In a scissor lift, the two inner arms are tied together at their middle pivots, so that they swing as one. The arms' inner faces stand 233.8 mm apart; through each comes a steel pin shank of 11.98 mm, which reaches 10 mm past the face, with an M5 screw down its middle to draw it home. If the deck jams, each pin tries to bend the tie with 67 N m, and with the lift folded a shaft passes 23 mm below the tie's axis. One is needed per robot, 100 a year, indoors.

A round 6061 bar, 22 mm across and 233.8 long, does the job. It is turned from bright bar, so only the ends need work, and its 11 mm radius leaves 12 mm to the shaft below.

Each end has a 12 mm socket, 11 deep. The shank enters 10 mm, so the arm seats on the bar's face before the pin touches bottom. The socket, and not the screw, takes the pin's bending: the ring of 22 outside and 12 inside has a section modulus of 953 mm³, and 67 N m gives 70 MPa, a quarter of the alloy's yield.

Behind each socket follow 16 mm of M5 thread, three diameters, since the thread is in aluminium. Chamfers of 0.5 mm keep the rims from holding the arms off.

The model, in build123d:

```python
"""Centre cross bar."""

import math
from build123d import *

def tan(degrees):
    return math.tan(math.radians(degrees))


SIDES = (-1, 1)  # left and right, or front and rear
PITCH = {3: 0.5, 4: 0.7, 5: 0.8, 6: 1, 8: 1.25}
CORE = {3: 2.5, 4: 3.3, 5: 4.2, 6: 5, 8: 6.8}
PLAY = 0.1
ARM_T = 10
BUSH_FLANGE = 1
OUTER_X = 130  # from the robot's middle to the inner face of each outer arm, which turns on the pin outside the inner arm
CENTRE_COLLAR_T = 2
CENTRE_SHANK_L = 20
SHANK_BORE = 12
INNER_X = OUTER_X - BUSH_FLANGE - PLAY - CENTRE_COLLAR_T - ARM_T
CROSS_D, CROSS_THREAD = 22, 16
HIGH = (Align.CENTER, Align.CENTER, Align.MAX)


def hole(plane, points, d, depth, mode=Mode.SUBTRACT):
    """Round holes that go into the part from a plane; with Mode.ADD, bosses behind it."""
    with Locations(*[plane.location * Pos(*p) for p in points]):
        Cylinder(d / 2, depth, align=HIGH, mode=mode)


def turned(profile):
    """The solid that a profile of (radius, z) gives about z."""
    return Solid.revolve(Plane.XZ * outline(profile), 360, Axis.Z)


def tapped(plane, points, m, thread):
    """Blind tapped holes: the thread at its major diameter, then the core hole and the drill's point."""
    core, deep = CORE[m] / 2, thread + 2 * PITCH[m]
    cutter = turned([(0, 0), (m / 2, 0), (m / 2, -thread), (core, -thread), (core, -deep), (0, -deep - core / tan(59))])
    add([plane.location * Pos(*p) * cutter for p in points], mode=Mode.SUBTRACT)


def outline(points):
    """A face from corners (u, v) or (u, v, radius)."""
    face = Face(Wire.make_polygon([(p[0], p[1], 0) for p in points]))
    face = face if face.normal_at().Z > 0 else -face
    for p in points:
        if len(p) > 2 and p[2]:
            face = face.fillet_2d(p[2], [min(face.vertices(), key=lambda v: math.hypot(v.X - p[0], v.Y - p[1]))])
    return face


def at_z(z, way=1):
    """A level plane that looks along `way`; its sketch has x and y, with y reversed if it looks down."""
    return Plane((0, 0, z), (1, 0, 0), (0, 0, way))


deep = CENTRE_SHANK_L - ARM_T + 1
with BuildPart() as bar:
    Cylinder(CROSS_D / 2, 2 * INNER_X)
    chamfer(bar.edges().filter_by(GeomType.CIRCLE), 0.5)
    for end in SIDES:
        hole(at_z(end * INNER_X, end), [(0, 0)], SHANK_BORE, deep)
        tapped(at_z(end * (INNER_X - deep), end), [(0, 0)], 5, CROSS_THREAD)

result = bar.part
```
